The steel fenders of a small cargo drone end high above the ground, and something has to catch the mud that flies past their lower edge without being torn off by brush. That edge is 115 mm wide and has three holes for M5 screws, 48 mm apart and 10 mm up from the edge, with a steel strip to clamp the part from below. It should reach about 40 mm past the edge, down a slope of 52°, while the tyre's tread runs some 55 mm beneath; it meets sun, frost, stones and branches, and 800 are used a year.

Anything rigid here would bend at the first stump, so the flap is rubber. EPDM stands up to sun, ozone and frost. At 3 mm it holds its line down the slope, yet folds away when a branch hits it.

The outline is a plain rectangle, 115 x 62 mm: 20 mm lie under the fender and 42 mm hang free. The corners have a 3 mm radius so that no tear starts there. Three 5.5 mm holes match the fender. The clamping strip spreads the screws' grip over the width, so the rubber needs no reinforcement of its own.

With 800 a year, all of one flat shape, a steel-rule die pays for itself quickly and cuts outline and holes in one stroke. The part is the same on both sides of the vehicle.

The part in CadQuery (millimetres):

```python
"""Flap. The origin is the middle screw hole, on the face that lies against the fender; y runs down the slope, and the fender's edge is at y = 10."""

import cadquery as cq

FENDER_TIP_X = (295, 410)
FLAP_T = 3
FLAP_LAP = 20
FLAP_DROP = 42
FLAP_PITCH = 48
CLEAR = {3: 3.4, 4: 4.5, 5: 5.5, 6: 6.6, 8: 9, 10: 11, 12: 13, 16: 17}

FLAP_W = FENDER_TIP_X[1] - FENDER_TIP_X[0]
FLAP_HOLES = [(k * FLAP_PITCH, 0) for k in (-1, 0, 1)]

flap = (
    cq.Workplane("XY")
    .center(0, FLAP_DROP / 2)
    .rect(FLAP_W, FLAP_LAP + FLAP_DROP)
    .extrude(-FLAP_T)
    .edges("|Z")
    .fillet(3)
    .faces(">Z")
    .workplane(origin=(0, 0, 0))
    .pushPoints(FLAP_HOLES)
    .hole(CLEAR[5])
)

result = flap
```
